Design the pin on which a robot's wrist tilts at the end of its forearm. Two taper roller bearings with 60 mm bores sit on it, each 23 mm wide, with their outer ends 45 mm from the joint's mid-plane. Beyond them, a cap on each side takes the pin's end in a 60 mm bore that runs from 45 to 75 mm from the mid-plane. Each cap has a 13.5 mm hole in its centre. Drawing the caps together preloads the bearings, and a shim of about 1 mm between pin and cap floor sets how far they come.

The bearings must slide on by hand. Up to 6 kN acts across the joint, shared by both sides, while it swings to and fro in every cycle. We need 200 a year.

The bearings fix the diameter, and strength has plenty in hand. Each side carries 3 kN, with 26.5 mm from the bearing's middle to the middle of the cap's bore. That bends the pin with 80 N m, or 4 MPa at 60 mm.

Wear and fit matter more, because the bearings' inner rings slide on and could creep under a swinging load. So the pin is turned from 42CrMo4, hardened, and ground to 59.97 mm, a close sliding fit.

It is 148 mm long. Each end stops 74 mm from the mid-plane, which leaves the 1 mm for the shim. Both ends have an M12 thread, 30 mm deep, for the screw that draws the cap in. A 1 mm chamfer at each end leads the bearings and caps on. The pin has no shoulder, so it goes in from either side.

The model, in CadQuery:

```python
"""Wrist pin."""

import cadquery as cq

LEAD_IN = 1
SLIP = 0.03
PITCH = {4: 0.7, 5: 0.8, 6: 1, 8: 1.25, 10: 1.5, 12: 1.75, 16: 2, 20: 2.5}  # ISO 261 coarse
PIN_D = 60
CONE_WIDE = 23
SEAT_DEEP = 35
CONE_BACK = CONE_WIDE - SEAT_DEEP  # from the hub's face
CAP_BORE = 30
PIN_THREAD = 30
SHIM = (45, 55, 1)  # DIN 988; picked in steps of 0.1 to set the bearings' preload
TIP_HALF = 57


def tap(part, end, d, depth):
    """A blind thread; its drill goes two pitches further."""
    pitch = PITCH[d]
    return (
        part.faces(end).workplane().hole(d, depth)
        .faces(end).workplane().hole(round(d - pitch + 0.01, 1), depth + 2 * pitch)
    )


def pin_half(hub_half):
    """A shim lies between a pin's end and the floor of its cap."""
    return hub_half + CONE_BACK + CAP_BORE - SHIM[2]


def pivot_pin(low, high):
    r = (PIN_D - SLIP) / 2
    part = (
        cq.Workplane("XY", origin=(0, 0, low))
        .circle(r)
        .extrude(high - low)
        .faces("<Z or >Z")
        .edges()
        .chamfer(LEAD_IN)
    )
    part = tap(part, ">Z", 12, PIN_THREAD)
    part = tap(part, "<Z", 12, PIN_THREAD)
    return part


result = pivot_pin(-pin_half(TIP_HALF), pin_half(TIP_HALF))
```
